We need 300 covers a year for the service opening in the right side of a mower's battery box. Measured from the opening's upper rear corner, the opening runs 238 mm forward; it is 56 mm high at the rear and 128 mm at the front, with a straight sloping lower edge. Four M6 nuts are fixed in the box's wall: 32 and 200 mm forward at 17 mm above the corner, 32 mm forward at 83 below, and 200 forward at 136 below. The wall extends 44 mm above the corner, 206 below it, 68 behind it and 276 ahead. A running track passes alongside, so nothing may stand out more than 11 mm. The cover must shed rain and mud and not drum with the engine.

A plain flat cover of this size would drum, so it needs stiffening without much height. I take 2 mm DC01, laser-cut the blank and emboss three fields in a small press tool, then trim and pierce it.

The fields rise 3 mm outward, with walls at 30 degrees that soft sheet can follow without tearing. The whole cover is 5 mm deep. With the screw heads it stands out little more than that, well clear of the track.

The outline follows the opening, sloping edge included, and overlaps it by 26 mm at front and rear and by more above and below. That keeps out rain and mud and gives the four 6.6 mm screw holes room outside the opening. The raised fields stop short of the screws, so the heads sit on flat metal.

The model, in CadQuery:

```python
"""Right hatch.

y runs to the rear and z up; the opening's upper rear corner is at y = 1372, z = 534.
The box wall's outer face is x = 0. The cover is drawn toward +x, and mirrored at the end to stand out toward -x.
"""

from math import radians, tan
import cadquery as cq

CLEAR = {3: 3.2, 4: 4.5, 5: 5.5, 6: 6.6, 8: 9, 10: 11, 12: 13.5, 16: 17.5}
SKIN_T = 2
HATCH = [(1398, 566, 25), (1398, 452, 25), (1108, 362, 30), (1108, 566, 25)]
HATCH_SCREWS = [(1340, 451), (1172, 398), (1340, 551), (1172, 551)]
HATCH_RIBS, HATCH_RISE = [(1314, 1384, 468), (1226, 1302, 436), (1132, 1214, 414)], 3


def hatch_ribs(base, inset):
    """The raised fields, standing on x = base, with walls at 30 degrees."""
    fields = []
    for front, rear, low in HATCH_RIBS:
        foot = [(front + inset, low + inset), (rear - inset, low + inset + 14), (rear - inset, 538 - inset), (front + inset, 538 - inset)]
        profile = cq.Sketch().polygon([*foot, foot[0]]).vertices().fillet(16 - inset)
        fields.append(cq.Workplane("YZ", origin=(base, 0, 0)).placeSketch(profile).extrude(HATCH_RISE, taper=90 - 30))
    return fields


HATCH_INSET = SKIN_T * tan(radians(15))

hatch = cq.Workplane("YZ").polyline([(y, z) for y, z, _ in HATCH]).close().extrude(SKIN_T)
for y, z, r in HATCH:
    hatch = hatch.edges("|X").edges(cq.selectors.NearestToPointSelector((SKIN_T / 2, y, z))).fillet(r)
hatch = hatch.pushPoints(HATCH_SCREWS).circle(CLEAR[6] / 2).cutBlind(SKIN_T)

for field in hatch_ribs(SKIN_T, 0):
    hatch = hatch.union(field)
for field in hatch_ribs(0, HATCH_INSET):
    hatch = hatch.cut(field)

result = hatch.mirror("YZ")
```
